We need the rear closure of an enclosed conveyor. It also has to keep hands away from the tail pulley, from behind and below.

Heights z are from the floor, y runs forward from the rear face, x from the middle. Side walls stand 276 mm apart, up to z 585, each with 4.5 mm holes at y 15, z 482 and 513. Below z 455, blocks stand 276 mm apart as far as y 130. There the beams start: undersides at z 325, an 8 mm T-slot under each at x ±153. The belt's loop comes as near as y 8, and its underside is at z 360. The pulley's axis moves between y 55 and 115. Edge strips start at y 27.

A 12 mm square bar lies behind the top edge, with M4 threads at x 0 and ±125, z 579.

It takes only pushes by hand, is in full view, and is wiped down often. 100 a year.

One folded sheet can do both jobs, back wall and floor, so there is no joint for fingers or parts to find. I use polished 304, 1.5 mm thick, which stands wiping without paint. Its inner face is 6.5 mm from the belt at the pulley's rearmost place.

The upper part has 25 mm side flanges that fit between the walls and stop short of the strips. Holes in them take clinched M4 nuts, so the screws go in from outside. Below the flanges the sheet is 275 mm wide, 0.5 mm clear of each block.

At the bottom it folds forward for 250 mm, 135 mm past the pulley axis's furthest place. The front edge turns up to z 355, 5 mm under the belt, which stiffens the floor and closes the way in. An ear under each beam has a 7 mm hole for a screw into the slot. Three holes along the top meet the square bar.

The part in CadQuery (millimetres):

```python
"""End cover. Here x runs from the middle, y down from the walls' top (585 above the floor) and z forward from the rear face."""

import cadquery as cq

SHEET = 1.5
INNER = 138  # half the clear width between beams and walls
BEAM_W = 30
BEAM_LOW = 325
BEAM_START = 130
OUTER, BEAM_X = INNER + BEAM_W, INNER + BEAM_W / 2
CLEAR = {4: 4.5, 5: 5.5, 6: 6.6, 8: 9, 10: 11}  # clearance holes
CLINCH_HOLE = 5.4
BELT_T = 2
BELT_TOP = 454
DRUM_D = 90
AXIS_Z = BELT_TOP - BELT_T - DRUM_D / 2
GUARD_GAP = 5
GUARD_SIDE = AXIS_Z - DRUM_D / 2 - BELT_T - GUARD_GAP - BEAM_LOW
WALL_TOP = 585
COVER_FLANGE, COVER_FLANGE_LOW, COVER_RELIEF, COVER_PLAY, COVER_SCREW_Y, COVER_SCREW_ZS = 25, 462, 2, 0.5, 15, (482, 513)
FLOOR_L, FLOOR_EAR, FLOOR_EAR_FROM, FLOOR_SCREW_Y, FLOOR_HOLE = 250, OUTER - 3, BEAM_START + 10, 190, 7  # the cover folds under the tail pulley as its guard
LEDGE = 12
LEDGE_SCREW_XS = (-125, 0, 125)
SIDES = (-1, 1)


def both_sides(half):
    """An outline's right half, and its mirror image."""
    return half + [(-x, y) for x, y in half[::-1]]


COVER_H, COVER_HALF, COVER_FOLD, FLOOR_LIP = WALL_TOP - BEAM_LOW + SHEET, INNER - COVER_PLAY, WALL_TOP - COVER_FLANGE_LOW, GUARD_SIDE + SHEET
RELIEF_X = INNER - 3 * SHEET
COVER_EDGE = [(RELIEF_X, COVER_FOLD), (RELIEF_X, COVER_FOLD + COVER_RELIEF), (COVER_HALF, COVER_FOLD + COVER_RELIEF)]

edge = [(INNER - 2 * SHEET, 0), (INNER - 2 * SHEET, COVER_FOLD), *COVER_EDGE, (COVER_HALF, COVER_H - 3 * SHEET)]
cover = (
    cq.Workplane("XY")
    .polyline(both_sides(edge))
    .close()
    .extrude(SHEET)
    .edges("|Z")
    .filter(lambda e: abs(abs(e.Center().x) - RELIEF_X) < 1e-3)
    .fillet(0.9)
)

# side flanges
flange = (
    cq.Workplane("XZ")
    .moveTo(INNER - 3 * SHEET, 0)
    .lineTo(INNER - 2 * SHEET, 0)
    .tangentArcPoint((INNER, 2 * SHEET), relative=False)
    .lineTo(INNER, COVER_FLANGE)
    .lineTo(INNER - SHEET, COVER_FLANGE)
    .lineTo(INNER - SHEET, 2 * SHEET)
    .tangentArcPoint((INNER - 2 * SHEET, SHEET), relative=False)
    .lineTo(INNER - 3 * SHEET, SHEET)
    .close()
    .extrude(-COVER_FOLD)
)
cover = cover.union(flange).union(flange.mirror("YZ"))

# floor and its lip
floor = (
    cq.Workplane("YZ")
    .moveTo(COVER_H - 3 * SHEET, 0)
    .lineTo(COVER_H - 2 * SHEET, 0)
    .tangentArcPoint((COVER_H, 2 * SHEET), relative=False)
    .lineTo(COVER_H, FLOOR_L - 2 * SHEET)
    .tangentArcPoint((COVER_H - 2 * SHEET, FLOOR_L), relative=False)
    .lineTo(COVER_H - FLOOR_LIP, FLOOR_L)
    .lineTo(COVER_H - FLOOR_LIP, FLOOR_L - SHEET)
    .lineTo(COVER_H - 2 * SHEET, FLOOR_L - SHEET)
    .tangentArcPoint((COVER_H - SHEET, FLOOR_L - 2 * SHEET), relative=False)
    .lineTo(COVER_H - SHEET, 2 * SHEET)
    .tangentArcPoint((COVER_H - 2 * SHEET, SHEET), relative=False)
    .lineTo(COVER_H - 3 * SHEET, SHEET)
    .close()
    .extrude(COVER_HALF, both=True)
)
ears = (  # an ear under each beam
    cq.Workplane("XY")
    .box(2 * FLOOR_EAR, SHEET, FLOOR_L - 10 - FLOOR_EAR_FROM, centered=(True, False, False))
    .edges("|Y")
    .fillet(5)
    .translate((0, COVER_H - SHEET, FLOOR_EAR_FROM))
)
cover = cover.union(floor).union(ears)

# screw holes
floor_holes = (
    cq.Workplane("XZ", origin=(0, COVER_H, 0))
    .pushPoints([(s * BEAM_X, FLOOR_SCREW_Y) for s in SIDES])
    .circle(FLOOR_HOLE / 2)
    .extrude(SHEET)
)
ledge_holes = (
    cq.Workplane("XY")
    .pushPoints([(x, LEDGE / 2) for x in LEDGE_SCREW_XS])
    .circle(CLEAR[4] / 2)
    .extrude(SHEET)
)
clinch_holes = (
    cq.Workplane("YZ", origin=(-INNER, 0, 0))
    .pushPoints([(WALL_TOP - z, COVER_SCREW_Y) for z in COVER_SCREW_ZS])
    .circle(CLINCH_HOLE / 2)
    .extrude(2 * INNER)
)

result = cover.cut(floor_holes).cut(ledge_holes).cut(clinch_holes)
```
